- 800,000 a year, for the motor ports of a toy's battery box, four in each port at 1.8 mm pitch.
- It carries current from a circuit board to a plug pushed on from outside: 0.45 A running, 1.3 A at a stall.
- Heights are from the board's upper face, on the axis of its hole.
- Board: 1.2 thick, plated hole 0.9 across, soldered underneath.
- Moulded header: a slot 0.37 × 1.17, from 5.5 to 7.0 up, holds the contact upright during soldering. It is pushed in from below.
- The box's outer face is at 7.0. A wall round the port rises to 8.7, and the contact must stay below its rim.
- The plug's spring slides down over the exposed end and presses on its broad side with about 1.2 N. It needs to be pushed 0.4 aside.
- Dry indoor use; plugged and unplugged by children.

The plug brings the spring, so this can be a flat blade with no bend. It is blanked from 0.4 mm phosphor bronze strip, then tumbled to take off the burrs that would scrape the plug's spring, and tinned for soldering. The strip's thickness gives the spring its 0.4 mm and a tight fit in the 0.37 mm slot.

The blade is 1.2 mm wide and ends 8.6 mm above the board, 0.1 mm below the rim of the wall. Its top corners are cut back 0.2 mm to enter the slot.

At the board it steps down to a tail 0.7 mm wide. The tail's diagonal is 0.81 mm, so it passes the 0.9 mm hole, and it stands out 0.8 mm underneath for the solder. The step rests on the board and sets the height.

Pressed at its tip, the blade bends at the header's top by 1.2 × 1.6 / 0.032 = 60 MPa, which is low for this bronze.

The part in build123d (millimetres):

```python
"""Port contact. y points up from the board's upper face; the axis of the hole is at x = 0, z = 0.2."""

from build123d import *

PLATE = 3.2
STUD_H = 1.7
BOX_PLATES = 10  # depth
BOX_H = BOX_PLATES * PLATE
CONTACT_T = 0.4
CONTACT_W = 1.2
CONTACT_TAIL = 0.7
CONTACT_H = STUD_H - 0.1
BOARD_T = 1.2
BOARD_Z = 23.8
BOARD_TOP = BOARD_Z + BOARD_T


def port_contact_outline():
    """The shoulder, at y = 0, stands on the board."""
    top = BOX_H + CONTACT_H - BOARD_TOP
    side = [(CONTACT_TAIL / 2, -BOARD_T - 0.8), (CONTACT_TAIL / 2, 0), (CONTACT_W / 2, 0), (CONTACT_W / 2, top - 0.2), (CONTACT_W / 2 - 0.2, top)]
    return side + [(-x, y) for x, y in side[::-1]]


with BuildPart() as piece:
    with BuildSketch():
        Polygon(*port_contact_outline(), align=None)
    extrude(amount=CONTACT_T)

result = piece.part
```
